The back of a robot arm's elbow is open, so that fitters can reach two plug pairs and a motor. Design the cap that closes it; we build 400 arms a year.

Take the elbow's bending axis as zero height and its middle plane as zero width. The casting's rear face is a cushion-shaped oval, 92.6 mm wide and 115.2 mm high, with its middle 5.7 mm above the axis. Its edge follows a superellipse of exponent 3. Four M3 threads are at ±24 mm across, at heights of −43 and 54 mm. The pressed gasket is 1.0 mm thick.

Wires bend round behind the plugs and stand up to 13 mm out of the face.

When the arm folds or swings back this is what hits things first. Dust and splashes must stay out, and service staff open it often.

Wires need 13 behind the face. A cap 18 high with a 2.5 wall gives 15.5 inside, and the gasket makes it 16.5, so no wire is pinched when the cap goes on.

The rim repeats the casting's oval, 0.3 inside it. From there the wall draws in by 1.5 at a height of 7, by 5 at 13 and by 11 at the top. The rounded back has no corner to catch when it meets something, and its slope is the mould's draft.

It is injection moulded in ABS: the double curve would be slow to mill, and a knocked cap is then a cheap spare.

Four M3 screws are enough for a rim this short. They sit in pockets that open outward, so a key gets to them from behind. Under each head a floor of 3 holds a pressed-in steel sleeve, which takes the clamping force through many openings and stops the gasket from being crushed.

The model, in build123d:

```python
"""Elbow cap, lying on its rim at z = 0: x runs across from the elbow's middle plane, y up from its bending axis, z out of the casting."""

import math
from functools import cache
from build123d import *

DRAFT = math.tan(math.radians(1))  # a slope of 1 degree; the walls of the screw pockets have twice that
LIMITER = {3: (3.2, 4.2), 4: (4.3, 5.5)}
HEAD = {3: 5.5, 4: 7, 5: 8.5, 8: 13}
ELBOW_REAR = 56
ELBOW_ROWS = [(-99, 50, -14, 83, 2), (-72, 50, -35, 82, 2.2), (-46, 49.5, -50, 80.5, 2.5), (-19, 49, -56, 78, 2.8), (7, 48.5, -57, 74, 3), (34, 47.5, -56, 69, 3), (61, 46, -51, 62, 3)]  # distance behind the bending axis, half width, bottom, top, fullness
CAP_ROWS = [(0, 0), (7, 1.5), (13, 5), (18, 11)]  # height, inset
CAP_SCREWS = [(y, z) for y in (-24, 24) for z in (-43, 54)]
COVER_WALL, COVER_SEAT = 2.5, 3
GATE_W, GATE_H = 4, 1.5  # a flat on the rim, where the gate is cut off


def top(z, x=0, y=0):
    return Plane((x, y, z), (1, 0, 0), (0, 0, 1))


def polar(r, angle):
    return r * math.cos(math.radians(angle)), r * math.sin(math.radians(angle))


def ring(d, n, start=0):
    return [polar(d / 2, start + 360 * k / n) for k in range(n)]


def oval(a, b, fullness, middle=0):
    """Half axes a and b; fullness 2 is an ellipse, 3 a cushion."""
    points = []
    for c, s in ring(2, 24, -90):
        r = (abs(c) ** fullness + abs(s) ** fullness) ** (-1 / fullness)
        points.append(Vector(a * r * c, middle + b * r * s))
    return Face(Wire(Edge.make_spline(points, periodic=True, parameters=list(range(25)))))


def rod(plane, d, z0, z1):
    return Solid.make_cylinder(d / 2, z1 - z0, plane.offset(z0))


def block(x0, x1, y0, y1, z0, z1):
    return Solid.make_box(x1 - x0, y1 - y0, z1 - z0, Plane((x0, y0, z0)))


def elbow_section(row, inset=0):
    _, half, low, high, fullness = row
    return oval(half - inset, (high - low) / 2 - inset, fullness, (low + high) / 2)


def elbow_rim(inset=0):
    """The section at the rear face, which the cap and its gasket share."""
    a, b = ELBOW_ROWS[-2:]
    return elbow_section([u + (v - u) * (ELBOW_REAR - a[0]) / (b[0] - a[0]) for u, v in zip(a, b)], inset)


def notch(r, slope, z0, z1):
    """A round-ended slot that runs out along +x, of radius r at the screw's seat."""
    def section(z):
        s = r + slope * (z - COVER_SEAT)
        return Wire([Edge.make_three_point_arc((0, s, z), (-s, 0, z), (0, -s, z)), *Wire.make_polygon([(0, -s, z), (12 + s, -s, z), (12 + s, s, z), (0, s, z)], close=False).edges()])
    return Solid.make_loft([section(z0), section(z1)], ruled=True)


def gate_of(dome):
    """The middle of a cover's lower rim."""
    box = dome.bounding_box()
    return round(box.center().X), box.min.Y


def pocketed_cover(outer, room, screws, ways, m, round_head=0.6):
    """Outside and inside of a cover whose screws sit in pockets at its rim."""
    places, r = [Pos(*p) * Rot(0, 0, way) for p, way in zip(screws, ways)], HEAD[m] / 2 + round_head
    x, y = gate_of(outer)
    with BuildPart() as outside:
        add([outer, block(x - GATE_W / 2, x + GATE_W / 2, y - 0.1, y + 1, 0, GATE_H)])
        add([p * notch(r, 2 * DRAFT, COVER_SEAT, 25) for p in places], mode=Mode.SUBTRACT)
        add([rod(Plane(p), LIMITER[m][1] - 0.08, -1, COVER_SEAT + 1) for p in places], mode=Mode.SUBTRACT)
    with BuildPart() as inside:
        add(room)
        add([p * notch(r + 2, 2 * DRAFT, -2, 25) for p in places], mode=Mode.SUBTRACT)
    return outside.part, inside.part


def shell_of(outside, inside):
    with BuildPart() as cover:
        add(outside)
        add(inside, mode=Mode.SUBTRACT)
    return cover.part


def cap_dome(wall):
    scale_h = 1 - wall / CAP_ROWS[-1][0]
    with BuildPart() as dome:
        loft([top(h * scale_h) * elbow_rim(0.3 + inset + wall * (1 - h / 30)) for h, inset in CAP_ROWS])
    return dome.part


@cache
def elbow_cap_bodies():
    return pocketed_cover(cap_dome(0), cap_dome(COVER_WALL), CAP_SCREWS, (250, 110, 290, 70), 3)


result = shell_of(*elbow_cap_bodies())
```
